When a split measuring transformer is closed, its lower core half must be pressed against the upper half. Two of these parts, side by side beneath the lower half, do that.
- Support: level plastic lands, taken as height 0. They lie 7.4 to 10 mm either side of the middle plane, under both ends of the part.
- The core's flat underside, 20 mm wide, is at 5.4 mm when closed. It rises to 6.9 with the housing off and can drop to 4.7.
- Fences leave 38.6 mm of length for each part.
- Force: about 33 N each when closed, and still positive at 6.9.
- It must go in sideways under the core, without fasteners.
- Dry indoor air, up to 85 °C inside; a few hundred closings. 60,000 a year.

With 5.4 mm of height and nearly 39 mm of length, a bowed leaf fits where coil springs would be very short. I shear it from hard 301 stainless strip, 20 x 0.3 mm, and form it; using the strip at its own width leaves only the ends to cut.

The shape given is the closed one: a 5 mm crown under the core, two arms at 21° and 2 mm feet, 35.6 mm long in all. About 1.5 mm stays free at each end, because the feet slide outwards as the leaf flattens. It is formed 9 mm high, so it goes in loaded.

As a beam on its feet the rate is 48 x 190,000 x 0.045 / 35.6³ = 9 N/mm, so pressing it down 3.6 mm takes about 33 N. The 1.5 mm rise therefore leaves about 19 N. At the lowest stop the force is near 39 N and the bending stress 19.5 x 15.3 / 0.3 = 995 MPa, close to the yield point of fully hard strip. Bends of 2 mm inner radius suit that temper. The force itself is still to be measured.

The model, in build123d:

```python
"""Core spring. A bowed leaf: its feet slide on the yoke's floor and its crown lifts the closing core."""

from math import radians, tan
from build123d import *

WALL = 2.2
CORE_W = 20
CORE_BOTTOM = 8
LEAF_T = 0.3
LEAF_R = 2
LEAF_CROWN = 5
LEAF_FOOT = 2
LEAF_ANGLE = 21
LAND_H = 0.4
LEAF_SEAT = WALL + LAND_H
LEAF_RISE = CORE_BOTTOM - LEAF_SEAT - LEAF_T
LEAF_RUN = LEAF_RISE / tan(radians(LEAF_ANGLE))

heel = LEAF_CROWN / 2 + LEAF_RUN
half = [(LEAF_CROWN / 2, LEAF_T / 2 + LEAF_RISE), (heel, LEAF_T / 2), (heel + LEAF_FOOT, LEAF_T / 2)]
with BuildPart() as leaf:
    with BuildLine(Plane.XZ):
        FilletPolyline(*[(-x, z) for x, z in reversed(half)], *half, radius=LEAF_R + LEAF_T / 2)
    with BuildSketch(Plane.YZ.offset(-heel - LEAF_FOOT)):
        Rectangle(CORE_W, LEAF_T, align=(Align.CENTER, Align.MIN))
    sweep()

result = leaf.part
```
